- Ends the outward stroke of a hand-slid barrel on a fixed tube, and comes off so that the barrel can be removed before a bake.
- Datum: the plane where the barrel's bush must stop. The bush's flat face runs from 26.5 to 42.5 mm across.
- The tube is 25.4 outside. Its closed end lies 23.3 beyond the datum and carries a stainless M6 x 1 stud 8.5 long, whose first 2 are relieved.
- The barrel's 38 bore slides over the stop. Its end wall has a 13 mm eye, whose outer face lies 36 beyond the datum when the barrel is pushed in.
- The stop must be undone through that eye, with the barrel in place.
- Push on the stop: 12 N by hand, in air at room temperature.
- 50 a year.

The stop has to sit over the tube's end, inside the barrel, and still be reached from outside. That makes it a cup with a long hub.

The cup is 36 across, 1 mm a side inside the barrel. Its 26 bore clears the tube by 0.3 a side. The inner floor lies 23.3 from the rim and seats on the tube's end, so that one depth sets the stroke. Rim, floor and thread are cut in one holding. After chamfering, the rim still offers a flat from 27.6 to 35 across, far more than 12 N needs.

The 12 mm hub passes the eye and ends flush with the barrel at 36. A slot 1.5 wide and 2 deep takes a screwdriver. The M6 thread runs right through the hub.

Brass turns quickly and does not gall on the stainless stud, which matters because the cup comes off for every bake.

CAD program (build123d, mm):

```python
"""Stop cup. Its rim stops the outer barrel bush at the end of the stroke. Unscrewed through the barrel's end, it lets the barrel slide off whole for baking."""

from collections import namedtuple
from build123d import *

Size = namedtuple("Size", "outside thick holes hole circle recess knife land gasket_bore groove_w groove_deep root")
CF40 = Size(70, 12.7, 6, 6.7, 58.7, 48.3, 41.9, 4.8, 37, 2.5, 0.9, 0.75)
RIM_CHAMFER = 0.8
EDGE = 0.5
STROKE = 75
BARREL_L = 160
BARREL_Z = CF40.thick + 1
DRIVE_TUBE_TOP = 158
PLUG_T = 3
STUD_D = 6
CUP_D = 36
CUP_BORE = 26
CUP_FLOOR = 2
CUP_HUB = 12
CUP_SLOT = 1.5
CUP_SLOT_DEEP = 2
BUSH_L = 10
MAGNET_L = 30
MAGNET_Z = CF40.thick + BUSH_L
STACK_TOP = MAGNET_Z + MAGNET_L + BUSH_L
CUP_Z = STACK_TOP + STROKE
CUP_DEEP, CUP_L = DRIVE_TUBE_TOP + PLUG_T - CUP_Z, BARREL_Z + BARREL_L - CUP_Z
DOWN = (Align.CENTER, Align.CENTER, Align.MAX)


def up(z):
    return Pos(0, 0, z)


def profile(*corners):
    """Half section of a turned piece, from (diameter, z) corners."""
    with BuildSketch(Plane.XZ) as section:
        Polygon(*[(d / 2, z) for d, z in corners], align=None)
    return section.sketch


def rims(part, d, z=None):
    """The circular edges of that diameter, at that height if one is given."""
    return [e for e in part.edges().filter_by(GeomType.CIRCLE) if abs(2 * e.radius - d) < 1e-4 and (z is None or abs(e.arc_center.Z - z) < 1e-4)]


floor = CUP_DEEP + CUP_FLOOR
with BuildPart() as part:
    revolve(profile((CUP_BORE, 0), (CUP_D, 0), (CUP_D, floor), (CUP_HUB, floor), (CUP_HUB, CUP_L), (STUD_D, CUP_L), (STUD_D, CUP_DEEP), (CUP_BORE, CUP_DEEP)))
    chamfer(rims(part, CUP_D), EDGE)
    chamfer(rims(part, CUP_BORE, 0) + rims(part, CUP_HUB, CUP_L), RIM_CHAMFER)
    with Locations(up(CUP_L)):
        Box(CUP_D, CUP_SLOT, CUP_SLOT_DEEP, align=DOWN, mode=Mode.SUBTRACT)

result = part.part
```
